A moulding machine's barrel is bolted up at its rear and would sag at the nozzle. Give it an adjustable support near the middle, so that a fitter can set the nozzle on the mould, up, down and sideways.

Datum: the barrel's axis. The barrel is 170 mm in diameter. Heater bands of 186 mm leave a 50 mm gap at the support. A wire duct, 24 mm wide, runs under the barrel down to 104 mm below the axis and must stay free. The support stands on a steel plate 195 mm below the axis, to which it can be welded.

Barrel and worm weigh 532 kg; assume that all of it, 5.2 kN, rests here. The barrel runs hot, and grows lengthways. One a machine, 60 a year.

One jack screw from below would hit the wire duct and couldn't move the barrel sideways. So the yoke is a Y: a 90 mm wide leg with two arms, each holding a screw that points at the axis from 45° below. Turning both sets the height; turning them against each other shifts the barrel sideways. The barrel slides on the screw tips as it grows.

It is flame-cut from 40 mm S235, which welds to the plate and fits the 50 mm gap. The arms' inner faces lie 100 mm from the axis, 7 mm outside the heater bands.

Each arm is 35 mm thick and tapped M20; a lock nut on its outer face keeps the screw as set. A screw carries 5.2 x 0.71 = 3.7 kN, about 71 mm from the leg: 263 N·m, or 32 MPa in the 40 x 35 mm section.

The model, in CadQuery:

```python
"""Barrel yoke. The origin is on the floor under the middle of the fixed mould face; x runs back along the barrel, z up. The barrel's axis is at y = 0, z = 1745."""

import math
import cadquery as cq

AXIS_Z = 1745
SHROUD_Z = (1550, 1905)
YOKE_X, YOKE_T, YOKE_ARM = 1530, 40, (100, 135)  # its two screws set the nozzle on the sprue

(inner, outer), lean, low = YOKE_ARM, math.sqrt(0.5), SHROUD_Z[0] - AXIS_Z
right = [(45, low), (45, 45 - outer / lean), ((outer + 25) * lean, (25 - outer) * lean), ((inner + 25) * lean, (25 - inner) * lean)]
yoke = (
    cq.Workplane("YZ", origin=(YOKE_X, 0, AXIS_Z))
    .polyline([*right, (0, -inner / lean), *[(-y, z) for y, z in right[::-1]]])
    .close()
    .extrude(YOKE_T / 2, both=True)
)

for side in (-1, 1):
    arm = cq.Plane(origin=(YOKE_X, 0, AXIS_Z), xDir=(1, 0, 0), normal=(0, side, -1))
    yoke = yoke.cut(cq.Workplane(arm).workplane(offset=inner).circle(20 / 2).extrude(outer - inner))

result = yoke
```
